A hose connection block on top of a car wash carriage has to swivel on a hollow post, with a 20 mm pressure hose running down inside. From the post's foot: two plain bushes of 35 mm bore are centred at 36 and 77 mm, a 35 mm set collar sits from 90 to 106, and the block rests at 162 with a male M27 × 1 thread 14 mm long. The hose is let down through the post with its end fittings on, which have hexagons of 22 mm across flats and 23 mm ferrules; the lower ferrule ends 20 mm above the foot and must stay free by 1 mm sideways. A bracket of 4 mm sheet is welded round the foot, the post goes in from below, and a link pulls with 100 N at 174 mm. Outdoors and wet; 200 a year.

Entry from below sets the order of diameters: nothing above the bushes may be larger than their bore. So a journal of 34.94 mm runs from the foot bracket to 120 mm, long enough for both bushes and the collar, and a 30 mm neck carries on to the block.

The link loads the upper bush with 100 × 138/41 = 337 N, and the neck sees under 5 MPa. The inside governs instead. A 26 mm bore clears the hose by 3 mm all round, passes its hexagons, 25.4 mm over the corners, with 0.3 mm a side, is the core size for the M27 × 1 thread, and leaves 1.5 mm of wall outside it. At the foot it opens to 29 mm for 30 mm, which gives the lower ferrule 3 mm of room. A 33 mm spigot, 4 mm long, centres the bracket.

It is turned from thick-walled 304 tube, which resists the spray without a coating that would wear in the bushes.

The part in FreeCAD (millimetres):

```python
"""Riser. A dry post under the feed block; the water goes down inside it, by a hose whose lower end sits on a rotary union below the foot and stays clear of the post."""

import FreeCAD as App
import Part
from FreeCAD import Vector

STRIP = 4
RISER_D, RISER_BORE = 30, 26
RISER_Z, RISER_JOURNAL, RISER_SPIGOT, RISER_MOUTH = 2872, 120, 33, (29, 30)  # mouth: bore and depth, clear of the hose's ferrule
FEED_Z = 3034
RISER_L = FEED_Z - RISER_Z
FEED_THREAD = (27, 1)
FEED_SPIGOT = 14
SWIVEL_BUSH = (35, 39, 26, 47, 2)
Z = Vector(0, 0, 1)

edge = 0.5
journal_d = SWIVEL_BUSH[0] - 0.06
thread_end = RISER_L - (FEED_SPIGOT + 2)

# The lines (diameter, z) of the turned faces, with their edges chamfered
outside = [
    (RISER_SPIGOT - 2 * edge, 0),
    (RISER_SPIGOT, edge),
    (RISER_SPIGOT, STRIP),
    (journal_d - 2 * edge, STRIP),
    (journal_d, STRIP + edge),
    (journal_d, RISER_JOURNAL - edge),
    (journal_d - 2 * edge, RISER_JOURNAL),
    (RISER_D, RISER_JOURNAL),
    (RISER_D, RISER_L - edge),
    (RISER_D - 2 * edge, RISER_L),
]
# thread at its major diameter
inside = [
    (RISER_MOUTH[0] + 2 * edge, 0),
    (RISER_MOUTH[0], edge),
    (RISER_MOUTH[0], RISER_MOUTH[1]),
    (RISER_BORE + 2 * edge, RISER_MOUTH[1]),
    (RISER_BORE, RISER_MOUTH[1] + edge),
    (RISER_BORE, thread_end),
    (FEED_THREAD[0], thread_end),
    (FEED_THREAD[0], RISER_L),
]

points = [Vector(d / 2, 0, z) for d, z in outside + inside[::-1]]
section = Part.Face(Part.makePolygon(points + points[:1]))
pipe = section.revolve(Vector(0, 0, 0), Z, 360)

result = pipe
Part.show(result)
```
